At one corner of a machine, two 28 mm hoses bow out past the end of a beam as they pass from an upper frame to a lower one. This part stands behind the bow and stops it from swinging in behind the beam. The beam ends in a flat steel cap, 244 mm square. From the cap's middle, with z up and y toward the hoses, the nearer hose's surface is at y = 149. The bow spans from z = 220 down to about -100, and reaches about 265 mm beyond the cap. Allow for a person's shove of 500 N at the tip. Only 12 are made a year.

A flat plate standing out from the cap is enough to stop a swinging hose. I cut it from 8 mm S235, since the loads are small, and weld it on by its straight edge.

It is 320 mm long and 400 mm high, and is welded on so that it reaches from z = -140 to 260. That is about 40 mm past the bow above and below, and 55 mm past it at the tip. With a plate of 255 x 210 mm, from z = -55 to 155, the bow would run round the edge, 65 mm above it at the top and 10 mm beyond its tip, and could slip in behind it. The upper 138 mm stands above the cap and the lowest 18 mm below it, and the weld runs the cap's full 244 mm. The free end is a full half circle of 200 mm radius, so a hose that swings against it meets no corner.

Four slots, 12 mm wide, cross the middle. They leave at least 240 mm of plate. At the inner one, 500 N x 185 mm on 249 x 8 mm gives 35 N/mm², less than the 61 N/mm² that 500 N x 320 mm gives at the weld, and S235 carries both.

The hoses must keep their present length and the bow its 265 mm: let out by 65 mm, it would reach 330 mm and pass the tip.

CAD program (CadQuery, mm):

```python
"""Hose guard. Here x points out from the cap and y up; the origin is the middle of the welded edge, at y = 95, z = 60 from the cap's middle."""

import cadquery as cq

GUARD_L = 320
GUARD_H = 400
GUARD_T = 8

r = GUARD_H / 2
guard = (
    cq.Workplane("XY")
    .moveTo(GUARD_L - r, r)
    .lineTo(0, r)
    .lineTo(0, -r)
    .lineTo(GUARD_L - r, -r)
    .threePointArc((GUARD_L, 0), (GUARD_L - r, r))
    .close()
    .extrude(GUARD_T / 2, both=True)
)
for x, length in ((135, 150), (163, 150), (191, 130), (219, 90)):
    slot = cq.Workplane("XY").center(x, 0).slot2D(length, 12, 90).extrude(GUARD_T, both=True)
    guard = guard.cut(slot)

result = guard
```
